A drone's camera head tilts between two hollow supports. In one of them this part holds the bearing. Datum: the tilt axis at the bearing's head-side face; u runs away from the head, in mm.

- Bearing 8 × 12 × 3.5, outer ring 10 inside, put in from the head's side.
- The support's ceiling is 7 above the axis, its floor 7 below; free length to u 19.
- Two M2.5 screws come down through the ceiling at u 11.5, 8 apart. Their holes are loose, so that the part can be set to the head.
- The camera's lead comes out along the axis and bends off sideways at about u 13, at or just below axis height.
- Load: 25 N across the axis in a knock.
- 200 a year, in damp and dust.

The lead needs the space behind the bearing, and the screws come from above, so the part is an L. A wall 14 mm square and 5 mm thick holds the bearing. A 4 mm tongue runs back under the ceiling to u 14.5 and takes the screws, which leaves 10 mm of height below it for the lead to turn.

The seat is 11.99 mm across and 3.5 mm deep, for a light press on the outer ring. Behind it a lip with a 10.8 mm hole stops that ring and stays clear of the inner one. The wall is 1 mm thick beside the bearing, which is enough for 25 N.

It is milled from 6061-T6, with seat and lip cut in one clamping so that they are square to each other. The tongue gives the M2.5 threads 4 mm of metal.

The part in build123d (millimetres):

```python
"""Bearing block. X runs along the tilt axis toward the head, so that u = -32.5 - x; Z is up."""

from build123d import *

BEARING, BEARING_X = (8, 12, 3.5), -32.5  # MR128
BLOCK, BLOCK_BACK, BLOCK_L, BLOCK_ROOF, BLOCK_HOLES = 14, 5, 14.5, 4, [(-44, 4), (-44, -4)]


def level(z):
    return Plane.XY.offset(z)


def lengthwise(x):
    """Sketch in y and z; it looks toward +x."""
    return Plane.YZ.offset(x)


def shape(corners, plane=Plane.XY, grow=0):
    """A sketch through corners (u, v) or (u, v, radius)."""
    with BuildSketch(plane) as sketch:
        Polygon(*[c[:2] for c in corners], align=None)
        for c in corners:
            if len(c) > 2:
                fillet(sketch.vertices().sort_by_distance((c[0], c[1], 0))[0], c[2])
        if grow:
            offset(amount=grow)
    return sketch.sketch


def oblong(us, vs, plane=Plane.XY, r=0):
    """A rectangle between two values of u and two of v."""
    return shape([(us[i], vs[j], r)[:3 if r else 2] for i, j in ((0, 0), (1, 0), (1, 1), (0, 1))], plane)


def discs(places, d, plane=Plane.XY):
    with BuildSketch(plane) as sketch:
        with Locations(*places):
            Circle(d / 2)
    return sketch.sketch


def turned(section):
    with BuildPart(mode=Mode.PRIVATE) as part:
        revolve(shape(section, Plane.XZ), Axis.Z)
    return part.part


def span(size, middle=0):
    return middle - size / 2, middle + size / 2


CUT = Mode.SUBTRACT
ORIGIN = [(0, 0)]
BLOCK_LIP, BLOCK_SEAT = 10.8, BEARING[1] - 0.01  # N7 for the outer ring

with BuildPart() as block:
    extrude(oblong(span(BLOCK), span(BLOCK), lengthwise(BEARING_X)), amount=-BLOCK_BACK)
    extrude(oblong(span(BLOCK), (BLOCK / 2 - BLOCK_ROOF, BLOCK / 2), lengthwise(BEARING_X)), amount=-BLOCK_L)
    extrude(discs(ORIGIN, BLOCK_SEAT, lengthwise(BEARING_X)), amount=-BEARING[2], mode=CUT)
    add(lengthwise(BEARING_X) * turned([(0, 0), (BLOCK_LIP / 2, 0), (BLOCK_LIP / 2, -BLOCK_BACK), (0, -BLOCK_BACK - 0.3 * BLOCK_LIP)]), mode=CUT)
    chamfer(block.faces().sort_by(Axis.X)[-1].edges().filter_by(GeomType.CIRCLE), 0.3)
    extrude(discs(BLOCK_HOLES, 2.5, level(BLOCK / 2)), amount=-BLOCK_ROOF, mode=CUT)

result = block.part
```
